Cables pass through the middle of a robot joint whose motor shaft spins at 3000 rpm. A thin tube must keep them apart. It turns with the joint's output, at 30 rpm at most, and carries the output's encoder ring at its far end.

All positions run inward from the output face:

- The output hub holds the tube in a 20 mm bore from 1 to 15 mm. Nothing may stand out past 0.
- Two ball bearings with 20 mm bores, at 36 to 40 and 114 to 118 mm, steady it in the motor shaft. They are already in place when the tube is pushed through from the output side.
- The encoder ring has a 19.2 mm bore and sits from 118.5 to 123.6 mm. It must not creep forward.

The cable bundle, with its slit plastic liner, needs a bore of 17.5 mm. The joint needs no torque from the tube. Make 100 a year.

Between a 17.5 mm bore and 20 mm bearings there is room for a wall of 1.25 mm. I turn it from 7075-T6 tube, supported on a centre, and part it off at 123.6 mm.

The tube is pressed into its hub first, and the two then go in together, so it has to slide through both bearings. Pushed in alone, it would already grip the hub over some 4 mm when it reached the rear bearing, and would be forced into that blindly. Most of its length is therefore 19.98 mm, with 0.02 mm of play in the bearings. Only the first part, up to 15 mm, is 20.04 mm and presses into the hub, with a short taper to lead it in. A flange 23 mm across and 1 mm thick stops it, flush with the output face.

At the far end the tube steps down to 19.24 mm at 118.5 mm. The encoder ring is pressed on against that shoulder, which also keeps it clear of the bearing.

Both presses grip by 0.04 mm. In a rigid hub that would stress the thin wall by 70 000 × 0.04 / 20 = 140 MPa, which the hard alloy bears easily. Both mouths are countersunk by 0.3 mm, to spare the liner.

The part in CadQuery (millimetres):

```python
"""Output tube 32. It slides through both tube bearings; the encoder ring is pressed on its end, against a shoulder."""

import cadquery as cq

PRESS = 0.02
BOARD_THICKNESS = 1.6
ENCODER_Z = (3.5, 4.3)
ENCODER_STEP = 0.8
TUBE_BREAK = 0.3

# Sizes of a joint module; z runs inward from its output face
sensor_z = 9
floor_z = 50
stator_length = 26
tube = 20

boss_z = sensor_z + 3
stator_z = floor_z + 16
end_z = stator_z + stator_length + 5
brake_z = end_z + 6
shield_z = brake_z + 12
board_z = shield_z + 7
top_z = board_z + BOARD_THICKNESS
tube_bore = tube - 2.5

seat, shoulder = tube - ENCODER_STEP + 2 * PRESS, shield_z + ENCODER_Z[0]

# A profile of (diameter, z), revolved
profile = [
    (tube_bore, 0),
    (tube + 3, 0),
    (tube + 3, 1),
    (tube + 2 * PRESS, 1),
    (tube + 2 * PRESS, boss_z + 3),
    (tube - PRESS, boss_z + 4),
    (tube - PRESS, shoulder),
    (seat, shoulder),
    (seat, top_z),
    (tube_bore, top_z),
]

result = (
    cq.Workplane("XZ")
    .polyline([(d / 2, z) for d, z in profile])
    .close()
    .revolve(360, (0, 0), (0, 1))
    .faces("<Z")
    .edges(cq.selectors.RadiusNthSelector(0))
    .chamfer(TUBE_BREAK)
    .faces(">Z")
    .edges()
    .chamfer(TUBE_BREAK)
)
```
